A chain in a closed oil case is tightened by an acetal shoe that is pulled down onto its upper run. This part carries the shoe. Take x along the case's lower wall, y inward from that wall's outer face, z across the case.

The shoe is 60 mm long, fills z −1 to 18, and has its back at y 166 when slack. Two M4 screws enter its side at (−15, 157) and (5, 158). It must travel 50 mm toward the wall, whose inside boss ends at y 8. An M5 × 70 screw comes through the wall at x 0, z −6 and does the pulling. Two fixed M6 screws at x ±14, y 68 then clamp the part to a pad. In one arm the pad's face is at z −1, in the other at z −11. The chain's plates fill z 2.6 to 16.4. A worn chain at peak torque pushes back with 2.2 kN. We build eight a year, and one shape should fit both arms.

The shoe sits beyond the chain and the screws sit before it, so the part is a hook that passes beside the chain. It is milled from a 7075 block.

The flat shank is 46 mm wide and fills the 10 mm between the two pad positions, so either face can be clamped. It stays 3.6 mm clear of the chain's plates. At its far end a 10 mm head turns across behind the whole 19 mm of the shoe, and takes its push directly; the two M4 screws only locate it.

Two slots let the shank move 50 mm past the clamp screws. The draw screw threads into 12 mm of metal at the near end, and a window behind that gives its tip room. The shank starts at y 60, so it ends its travel 2 mm short of the boss.

Across slots and window 248 mm² remain. The pull of 2.2 kN acts 15.5 mm to one side, which gives 9 MPa of tension and 83 of bending.

The part in FreeCAD (millimetres):

```python
"""Shoe slide."""

import FreeCAD as App
import Part
from FreeCAD import Vector

CLEAR = {3: 3.4, 4: 4.5, 5: 5.5, 6: 6.6, 8: 9, 10: 10.1}
SHOE_T = 19
SHOE_BACK = 166
SHOE_TRAVEL = 50
SHOE_SCREWS = [(-14, 68), (14, 68)]
SHOE_FIXINGS = [(-15, 157), (5, 158)]
SLIDE_W, SLIDE_T, SLIDE_FROM, SLIDE_ASIDE, SLIDE_NUT, SLIDE_WINDOW = 46, 10, 60, 1, 12, 8


def spot(at, normal):
    """Where a fastener sits: its z axis points out of the work."""
    return App.Placement(Vector(*at), App.Rotation(Vector(0, 0, 1), Vector(*normal)))


def below(points, z):
    return [spot((x, y, z), (0, 0, -1)) for x, y in points]


def bored(part, spots, d, deep):
    for place in spots:
        hole = Part.makeCylinder(d / 2, deep, Vector(0, 0, -deep))
        part = part.cut(hole.transformed(place.toMatrix()))
    return part


def slot(x, y, length, d, z, height):
    """A slot along y, with its first end centred on x, y and length between its end centres."""
    r = d / 2
    a, b = Vector(x - r, y, z), Vector(x + r, y, z)
    c, e = Vector(x + r, y + length, z), Vector(x - r, y + length, z)
    wire = Part.Wire([
        Part.Arc(a, Vector(x, y - r, z), b).toShape(),
        Part.LineSegment(b, c).toShape(),
        Part.Arc(c, Vector(x, y + length + r, z), e).toShape(),
        Part.LineSegment(e, a).toShape(),
    ])
    return Part.Face(wire).extrude(Vector(0, 0, height))


SLIDE_BACK = -SLIDE_ASIDE - SLIDE_T
SLIDE_MOUTH = spot((0, SLIDE_FROM, SLIDE_BACK + SLIDE_T / 2), (0, -1, 0))


def make_shoe_slide():
    """Runs beside the chain and backs the shoe. Its draw screw holds the chain's 2.2 kN, and two screws clamp it, metal on metal, to its pad."""
    height = SLIDE_T + SHOE_T
    part = Part.makeBox(SLIDE_W, SHOE_BACK + SLIDE_T - SLIDE_FROM, height,
                        Vector(-SLIDE_W / 2, SLIDE_FROM, SLIDE_BACK))
    upright = [e for e in part.Edges if e.BoundBox.ZLength > height / 2]
    part = part.makeFillet(3, upright)
    for x, y in SHOE_SCREWS:
        part = part.cut(slot(x, y, SHOE_TRAVEL, CLEAR[6], SLIDE_BACK, height))
    part = part.cut(slot(0, SLIDE_FROM + SLIDE_NUT + SLIDE_WINDOW / 2,
                         SHOE_TRAVEL + 2 - SLIDE_WINDOW, SLIDE_WINDOW, SLIDE_BACK, height))
    part = part.cut(Part.makeBox(SLIDE_W, SHOE_BACK, SHOE_T, Vector(-SLIDE_W / 2, 0, -SLIDE_ASIDE)))
    part = bored(part, below(SHOE_FIXINGS, SLIDE_BACK), CLEAR[4], SLIDE_T)
    part = bored(part, [SLIDE_MOUTH], 5, SLIDE_NUT + SLIDE_WINDOW / 2)
    return part.removeSplitter()


result = make_shoe_slide()
Part.show(result)
```
